- Where it sits: in a greased gearbox, between two brass eyelets that face each other on one line. No shaft runs in them.
- What it does: keeps the eyelets from creeping out of their seats toward each other, and plugs their bores.
- Eyelets: bore 3.6 mm, 4 mm long, flanges 6 mm across; the flange faces are 10.3 mm apart.
- Neighbouring gears: 21.7 mm across, turning on an axis 13.6 mm from this one, one of them close to each flange.
- Load: none beyond handling. It must not turn or rattle.
- Quantity: four a year.

The gear tips pass 13.6 - 10.85 = 2.75 mm from the spacer's axis. A body 4.6 mm across leaves them about 0.45 mm and still bears on the eyelets' flanges. It is 10 mm long, so an eyelet can move by no more than the 0.3 of play.

A pin at each end, 3.3 across and 3.5 long, enters the 3.6 bore. The gap of 0.15 all round lets a printed pin go in without reaming, and takes the drop of epoxy that stops the spacer from turning. The pins' ends are chamfered 0.3 to find the bore.

Two opposite pockets, 7.4 x 2.2, leave a 1.4 mm web in the body. With no load and four pieces to make, PA12 from the powder printer is enough.

The part in build123d (millimetres):

```python
"""Rear spacer."""

from build123d import *

LEAD_IN = 0.3
EYELET_T = 0.3
END_PLAY = 0.3
ROW_INNER = 5.6
ROW_OUTER = 16.5
SPACER_D, SPACER_PIN_D, SPACER_PIN_L, SPACER_POCKET, SPACER_WEB = 4.6, 3.3, 3.5, (7.4, 2.2), 1.4
SPACER_L = ROW_OUTER - ROW_INNER - 2 * EYELET_T - END_PLAY

with BuildPart() as spacer:
    Cylinder(SPACER_PIN_D / 2, SPACER_L + 2 * SPACER_PIN_L)
    chamfer(spacer.edges().filter_by(GeomType.CIRCLE), LEAD_IN)
    Cylinder(SPACER_D / 2, SPACER_L)
    for side in (1, -1):
        with BuildSketch(Plane.YZ.offset(side * SPACER_WEB / 2)):
            Rectangle(*SPACER_POCKET[::-1])
        extrude(amount=side * SPACER_D / 2, mode=Mode.SUBTRACT)

result = spacer.part
```
